This frame carries the column of a mobile robot over its drive motors. Sizes count from the base plate's top and the robot's centre; forward is -y.

- Column: flat seat at z 159; 9 mm foot holes at x ±103, y ±25 and ±75; 6 mm pins at (±103, 0). Its screws can be reached only from above.
- Base plate: M5 threads at x ±132, y -115, -14, 38 and 86.
- A 16 mm cross axle at y -88, z 140 supports the frame, with 500 N a side.
- Motors 60 mm square enter from both sides at y -68, z 93, and swing 3.5 degrees about that axle.
- A battery 160 wide and 138 high reaches in from the rear to y 38. Two servo drivers, 104 x 70 x 28, stand beside it and need cooling; each has M4 threads in its side at y 29 and 85, z 19 and 113.
- An electronics tray hangs at y -115, z 90 and 135, by M5 screws that thread into the frame.
- Three cable grommets for 50 mm holes, at (0, -30) and (±50, 0) in the seat.
- Stay within x ±145. 200 a year.

One sheet can be seat, legs and feet at once, so I laser cut 4 mm S235 and fold it to a top hat; at 200 a year that needs no tool. The legs' inner faces are 232 mm apart: 160 for the battery, 2 x 28 for the drivers and 8 mm between each. The drivers bolt flat to the legs, which take their heat.

A slot 76 mm wide, open at the bottom, lets each motor through with 7 and 9 mm beside it. The swing moves the motor's lower corners 77 x sin 3.5° = 4.7 mm sideways, so it stays clear. The axle hole lies above the slot. Its bearing pressure is 500 / (16 x 4) = 8 MPa.

Nobody can hold a nut under the seat, so the eight column holes are 10.5 mm, for the collars of M8 weld nuts. Holes near the bends are drilled and reamed after folding, the axle's two in one jig, because folding would shift them.

The model, in CadQuery:

```python
"""Bridge. Carries the column over the motors, and rests on the cross axle; the servo drivers shed their heat into its legs.

It stands on z = 0, the base plate's top. The heights among the constants count from the ground, 30 lower; only PIVOT_AT counts from the wheels' axis.
"""

import cadquery as cq

SHELL_Z1 = 189
FLOOR_Z0 = 25
FLOOR_T = 5
FLOOR_Z = FLOOR_Z0 + FLOOR_T
BRIDGE_HALF, BRIDGE_FOOT, BRIDGE_Y, BRIDGE_T = 120, 141, (-125, 95), 4
BRIDGE_SLOT, BRIDGE_SLOT_Z = (-105, -29), 157.5
BRIDGE_BOLTS = [(s * 132, y) for s in (1, -1) for y in (-115, -14, 38, 86)]
WELD_NUT_HOLE = 10.5
CABLE_HOLE, SAFETY_ENTRY, POWER_ENTRY, DATA_ENTRY = 50, (0, -30), (-50, 0), (50, 0)
DRIVER_Y = 57
DRIVER_Z = 96
DRIVER_BOLTS = (94, 56)
TRAY_BOLTS = [(-115, z) for z in (120, 165)]
WHEEL_D = 150
AXLE_Z = WHEEL_D / 2
PIVOT_AT = (-88, 95)
PIVOT_D = 16
FOOT_BOLTS = [(s * 103, y) for s in (1, -1) for y in (-75, -25, 25, 75)]
FOOT_DOWELS = [(103, 0), (-103, 0)]
CLEAR = {3: 3.4, 4: 4.5, 5: 5.5, 6: 6.6, 8: 9}
CORNERS = [(1, -1), (-1, -1), (1, 1), (-1, 1)]


def grid(width, height, at=(0, 0)):
    return [(at[0] + sx * width / 2, at[1] + sy * height / 2) for sx, sy in CORNERS]


def holes(d, at, plane="XY", origin=(0, 0, 0)):
    """Pins to cut with, reaching 200 to either side of the plane."""
    return cq.Workplane(plane, origin=origin).pushPoints(at).circle(d / 2).extrude(200, both=True)


def top_hat(half, foot, height, t, y0, y1):
    """Outer half width, reach of the feet and overall height; bent to inside radius t."""
    return (
        cq.Workplane("XZ", origin=(0, y0, 0))
        .moveTo(0, height)
        .lineTo(half - 2 * t, height)
        .tangentArcPoint((2 * t, -2 * t))
        .lineTo(half, 2 * t)
        .tangentArcPoint((t, -t))
        .lineTo(foot, t)
        .lineTo(foot, 0)
        .lineTo(half + t, 0)
        .tangentArcPoint((-2 * t, 2 * t))
        .lineTo(half - t, height - 2 * t)
        .tangentArcPoint((-t, t))
        .lineTo(0, height - t)
        .close()
        .extrude(y0 - y1)
        .mirror("YZ", union=True)
    )


DRIVER_SCREWS = grid(*DRIVER_BOLTS[::-1], (DRIVER_Y, DRIVER_Z))

bridge = top_hat(BRIDGE_HALF, BRIDGE_FOOT, SHELL_Z1 - FLOOR_Z, BRIDGE_T, *BRIDGE_Y)

(y0, y1), top = BRIDGE_SLOT, BRIDGE_SLOT_Z - FLOOR_Z
slot = (
    cq.Workplane("XY")
    .box(400, y1 - y0, top + 1, centered=(True, False, False))
    .translate((0, y0, -1))
    .edges("|X and >Z")
    .fillet(8)
)

legs = (0, 0, -FLOOR_Z)
result = (
    bridge.cut(slot)
    .cut(holes(PIVOT_D, [(PIVOT_AT[0], AXLE_Z + PIVOT_AT[1])], "YZ", legs))
    .cut(holes(CLEAR[4], DRIVER_SCREWS, "YZ", legs))
    .cut(holes(5, TRAY_BOLTS, "YZ", legs))
    .cut(holes(CLEAR[5], BRIDGE_BOLTS))
    .cut(holes(WELD_NUT_HOLE, FOOT_BOLTS))
    .cut(holes(6, FOOT_DOWELS))
    .cut(holes(CABLE_HOLE, [SAFETY_ENTRY, POWER_ENTRY, DATA_ENTRY]))
)
```
